Two limit switches in a breaker's truck report whether it stands in the test or the service position. A sliding bar presses their plungers from the side. Each switch needs a seat that brings it to the bar's height.

Heights are from the truck's steel floor.

- Bar: 8 mm thick, lying flat, its underside at 24 mm.
- Switch: lies on its side, 25 mm high, on a footprint of 40 × 22 mm. Its plunger's axis is 18.35 mm above its underside.
- Screws: two M4, 28 mm apart, 15 mm behind the switch's plunger face. They enter the seat by 5 mm, and their heads stand 4 mm above the switch.
- The breaker's frame passes over at 41 mm.

The plunger's force is a few newtons. The switch must keep its place through years of racking and can be replaced from above once the truck is off the frame. Each truck takes two seats, 4,000 a year in all.

On the bare floor the plunger would sit at 18.35 mm and pass under the bar, whose lower face is at 24 mm. A solid pad 10 mm thick lifts it to 28.35 mm, within 0.4 mm of the bar's middle. The screw heads then reach 10 + 25 + 4 = 39 mm, which leaves 2 mm under the frame.

The pad is laser-cut from S235 plate, drilled and tapped, welded to the floor and powder-coated with the truck. With the threads in the pad, a switch can be changed from above without holding a nut. The screws' 5 mm of entry gives 5 / 0.7 = 7 turns.

It measures 44 × 22 mm with 3 mm corners. The holes lie 8 mm from its ends, so the threads stay clear of the weld. Both switches use the same pad.

CAD program (CadQuery, mm):

```python
"""Switch pad. X points up: the switch lies on the face at x = 0, and the truck's floor is at x = -10.
Z counts back from the switch's plunger face."""

import cadquery as cq

SWITCH_HOLES = [(-6, 15), (22, 15)]
SWITCH_PAD_T = 10

result = (
    cq.Workplane("YZ")
    .center(8, 13)
    .rect(44, 22)
    .extrude(-SWITCH_PAD_T)
    .edges("|X")
    .fillet(3)
    .cut(
        cq.Workplane("YZ")
        .pushPoints(SWITCH_HOLES)
        .circle(4 / 2)
        .extrude(-SWITCH_PAD_T)
    )
)
```
